We need the box on top of a motor in which the supply is connected: IP55, dusty wet halls, up to 40 °C. Zero is the centre of the housing's seat, x backwards along the motor.

- Seat: 82 x 82, four M4 threads at 70 x 70, a window 34 along x by 70 across for six winding leads. Its 2 mm gasket, 77 square inside, wants 25% squeeze.
- Lid: centred at x = 18, four M4 screws at 123 x 89, gasket opening 123 x 89. It adds 17.5 mm; the total may reach 83.
- Terminal block: 56 x 36, centred at x = -9.5, two M4 screws 20 apart along x. Its studs end 29 above its foot.
- Rectifier: 62 x 16 x 16, two M4 screws 52 apart.
- One M4 earth screw and one M4 cable clip.
- Supply: M20 x 1.5 gland at one side. Brake cable: grommet for a Ø8 hole, at the rear.

It carries only its contents and cables. Housing and box must be earthed together. 4,000 a year.

Six bosses, two cable entries and two sealing faces in one part, 4,000 times a year, justify a die. The box is cast in A380 with 3 mm walls and 1.5° of draft, then drilled and tapped.

- **Seat.** Pads 1.5 mm high surround the four screws. They stop the 2 mm gasket at 25% squeeze and, left bare, earth the box to the housing. They lie inside the gasket, so the screw holes need no seals.
- **Floor.** Two windows of 54 x 16 flank the terminal block, so the leads rise beside their studs.
- **Bosses, 9 high.** They let the M4 holes go 9.5 deep and stay blind, with at least 2.5 mm of metal beneath.
- **Height 45.** The stud ends stay 2 mm below the rim.
- **Gland.** A pad thickens the wall to 4.5 mm, three turns of M20 x 1.5 where the bare wall would give two. It runs up to the rim, so it draws without a slide. A second pad is left undrilled.

The part in build123d (millimetres):

```python
"""Terminal box.

The origin lies 18 behind the centre of the housing's seat and 1.5 above it, at the underside of the box's floor.
Names that end in _X, and the first figure of those in _AT, count from the motor's flange face, 84.5 in front of the seat's centre.
"""

from math import radians, tan
from build123d import *

DRAFT = 1.5
SEAT_X = 84.5
SEAT_W = 82
WINDOW_L = 34
WINDOW_W = 70
SEAT_PITCH = 70
LEAD_D = 5
LEAD_HOLE = 8
P_CLIP_T = 0.8
P_CLIP_ARM = 9
BOX_X, BOX_L, BOX_W, BOX_H, BOX_R, BOX_WALL, PLINTH = 102.5, 129, 95, 45, 14, 3, 2
RIM_L, RIM_W, RIM_T, EAR_R, EAR_T, LID_PITCH = 133, 99, 3, 6.5, 8, (123, 89)
GASKET_GAP = 1.5
CAVITY_R = 15
FLOOR = PLINTH + BOX_WALL
GLAND_X, BLANK_X, GLAND_Z, GLAND_PAD_W, GLAND_FACE = 110, 68, 25, 29, 48.5
GLAND_PLANE = Plane((GLAND_X - BOX_X, -GLAND_FACE, GLAND_Z), x_dir=(1, 0, 0), z_dir=(0, -1, -tan(radians(DRAFT))))
BLOCK_X = 75  # the block stands clear of the way in from the gland
STUD_PITCH = 20
BOSS_H, BOSS_TAP, RECTIFIER_X, RECTIFIER_PITCH, EARTH_AT = 9, 8, 133, 52, (134, -33)
RECTIFIER_Y = 10
BOX_CLIP_AT = (156, -29)
GROMMET_Y, GROMMET_Z = BOX_CLIP_AT[1] + P_CLIP_ARM, FLOOR + BOSS_H + P_CLIP_T - LEAD_D / 2
BLOCK_SCREWS = [(BLOCK_X + side * STUD_PITCH / 2, 0) for side in (-1, 1)]
RECTIFIER_SCREWS = [(RECTIFIER_X, RECTIFIER_Y + side * RECTIFIER_PITCH / 2) for side in (-1, 1)]
BOX_BOSSES = [(x - BOX_X, y) for x, y in (*BLOCK_SCREWS, *RECTIFIER_SCREWS, EARTH_AT, BOX_CLIP_AT)]
UP, DOWN = (Align.CENTER, Align.CENTER, Align.MIN), (Align.CENTER, Align.CENTER, Align.MAX)


def outline(*corners):
    """A closed outline through corners (u, v) or (u, v, radius)."""
    with BuildSketch() as sketch:
        with BuildLine():
            Polyline(*[corner[:2] for corner in corners], close=True)
        make_face()
        for u, v, radius in (corner for corner in corners if len(corner) == 3):
            fillet(sketch.vertices().sort_by_distance((u, v))[0], radius)
    return sketch.sketch


def tapped(d, pitch, depth, drilled):
    """Blind tapped holes at the current locations."""
    Cylinder(d / 2, depth, align=DOWN, mode=Mode.SUBTRACT)
    Cylinder((d - pitch) / 2, drilled, align=DOWN, mode=Mode.SUBTRACT)


def box_casting():
    top, seat = -Plane.XY.offset(BOX_H), (SEAT_X - BOX_X, 0)
    with BuildPart() as part:
        with BuildSketch(top):
            RectangleRounded(BOX_L, BOX_W, BOX_R)
        extrude(amount=BOX_H - PLINTH, taper=DRAFT)
        with BuildSketch(top):
            RectangleRounded(RIM_L, RIM_W, EAR_R)
        extrude(amount=RIM_T, taper=DRAFT)
        with BuildSketch(top):
            with GridLocations(LID_PITCH[0] - 3, LID_PITCH[1] - 3, 2, 2):
                RectangleRounded(2 * EAR_R + 3, 2 * EAR_R + 3, EAR_R)
        extrude(amount=EAR_T, taper=DRAFT)
        with BuildSketch(-Plane.XY.offset(PLINTH)):
            with Locations(seat):
                RectangleRounded(SEAT_W, SEAT_W, 6)
        extrude(amount=PLINTH, taper=2 * DRAFT)
        with Locations(seat), GridLocations(SEAT_PITCH, SEAT_PITCH, 2, 2):  # bare pads, which also earth the housing
            Cone(3.3, 3.4, GASKET_GAP, align=DOWN)
        with BuildSketch(GLAND_PLANE):
            r, rise = GLAND_PAD_W / 2, BOX_H - GLAND_Z - 1
            for x in (0, BLANK_X - GLAND_X):
                add(outline((x - r, -r, r - 0.1), (x + r, -r, r - 0.1), (x + r + 1, rise), (x - r - 1, rise)))
        extrude(amount=-4)
        with BuildSketch(top):
            RectangleRounded(BOX_L - 2 * BOX_WALL, BOX_W - 2 * BOX_WALL, CAVITY_R)
        extrude(amount=BOX_H - FLOOR, taper=DRAFT, mode=Mode.SUBTRACT)
        fillet(part.edges().filter_by_position(Axis.Z, FLOOR - 0.1, FLOOR + 0.1), 1)
        with Locations(*[(x, y, FLOOR) for x, y in BOX_BOSSES]):
            Cone(5, 4.5, BOSS_H, align=UP)
        with BuildSketch(-Plane.XY.offset(FLOOR)):  # windows for the stator leads
            with Locations(seat), GridLocations(0, WINDOW_W - 13, 1, 2):
                RectangleRounded(WINDOW_L + 20, 16, 4)
        extrude(amount=FLOOR, taper=2 * DRAFT, mode=Mode.SUBTRACT)
    return part.part


with BuildPart() as part:
    add(box_casting())
    with Locations((0, 0, BOX_H)), GridLocations(*LID_PITCH, 2, 2):
        Hole(2, EAR_T + 2)
    with Locations((SEAT_X - BOX_X, 0)), GridLocations(SEAT_PITCH, SEAT_PITCH, 2, 2):
        Hole(2.25, FLOOR)
    with Locations(*[(x, y, FLOOR + BOSS_H) for x, y in BOX_BOSSES]):
        tapped(4, 0.7, BOSS_TAP, BOSS_TAP + 1.5)
    with Locations(GLAND_PLANE):
        Hole(10, 8)  # EN 60423 M20 x 1.5
    with Locations(Plane.YZ.offset(BOX_L / 2)), Locations((GROMMET_Y, GROMMET_Z)):
        Hole(LEAD_HOLE / 2, 6)

result = part.part
```
